To set the zero of a robot's tool axis, a fitter pushes a 6 mm pin through a fixed guide into a hole in the turning flange. Design the guide. It stays on the robot for life, and 300 are needed a year.

The datum is the front edge of the hand's casting. Behind it lies a flat pad, 24 mm wide and 34 mm long, at 91 mm radius from the tool axis. You may drill up to 15 mm into it. Ahead of it come a reducer case of 88 mm radius and then the flange, 80 mm in radius, whose pin hole lies 36 mm from the datum.

Only hand force acts on it. After removal it must return to within 0.03° of its old place. Hole distances in casting and guide can differ by 0.07 mm. Expect coolant mist and dust.

The guide must bridge the reducer and come back to the same place. A flat finger of 6.35 mm mild steel does this. It lies on the pad and passes 3 mm above the reducer case.

Its foot is 24 mm wide and 33 mm long. Ahead of the datum it narrows to 16 mm and ends 8 mm beyond the pin hole. Two M5 screws hold it, and two 4 mm dowels place it. They stand diagonally, 20.8 mm apart, beside the screws.

Two round dowel holes would jam when the distances differ by 0.07 mm. So one is a reamed hole, and the other is a slot that points at it, 0.02 mm wider than the dowel and with 1 mm of travel. Play of 0.01 mm to each side there becomes about 0.02 mm at the pin, or 0.015° at 80 mm radius. From one flank of the slot to the other it is twice that, 0.03°, which uses up all that is allowed. So at each fitting the finger is turned clockwise until the slot bears on its dowel, and held there while the screws are tightened.

The outline is laser-cut. All holes and the slot are made in one set-up, so their places agree. Paint protects the rest.

CAD program (CadQuery, mm):

```python
"""J6 zero finger."""

import math
import cadquery as cq

SLOT_PLAY, SLOT_TRAVEL = 0.02, 1  # a dowel that only clocks its piece stands in a slot: across and along it
FINGER_DOWEL = (4, 14)
J6_OUTPUT = 33
ZERO_PIN = 6
FINGER_REACH = J6_OUTPUT + 3
FINGER_WIDTH, FINGER_FOOT, FINGER_TIP, FINGER_SHEET = 24, 33, 8, 6.35
FINGER_HOLES = [(-8, -4), (-25, 4)]
FINGER_CLEARANCE = 5.5  # ISO 273
FINGER_DOWELS = [(-8, 6), (-25, -6)]
FINGER_SLOT = math.degrees(math.atan2(FINGER_DOWELS[0][1] - FINGER_DOWELS[1][1], FINGER_DOWELS[0][0] - FINGER_DOWELS[1][0]))  # for the second dowel; it points at the first

half, tip = FINGER_WIDTH / 2, FINGER_REACH + FINGER_TIP

finger = (
    cq.Workplane("XY")
    .polyline([(-FINGER_FOOT, -half), (0, -half), (tip, -FINGER_TIP), (tip, FINGER_TIP), (0, half), (-FINGER_FOOT, half)])
    .close()
    .extrude(FINGER_SHEET)
    .edges("|Z and <X")
    .fillet(3)
    .edges("|Z and >X")
    .fillet(6)
)

finger = (
    finger.faces(">Z")
    .workplane(origin=(0, 0, FINGER_SHEET))
    .pushPoints(FINGER_HOLES)
    .hole(FINGER_CLEARANCE)
    .faces(">Z")
    .workplane(origin=(0, 0, FINGER_SHEET))
    .pushPoints(FINGER_DOWELS[:1])
    .hole(FINGER_DOWEL[0])
    .faces(">Z")
    .workplane(origin=(0, 0, FINGER_SHEET))
    .pushPoints([(FINGER_REACH, 0)])
    .hole(ZERO_PIN)
)

# only the slot's flanks touch the dowel
slot_width = FINGER_DOWEL[0] + SLOT_PLAY
finger = (
    finger.faces(">Z")
    .workplane(origin=(0, 0, FINGER_SHEET))
    .pushPoints(FINGER_DOWELS[1:])
    .slot2D(SLOT_TRAVEL + slot_width, slot_width, FINGER_SLOT)
    .cutThruAll()
)

result = finger
```
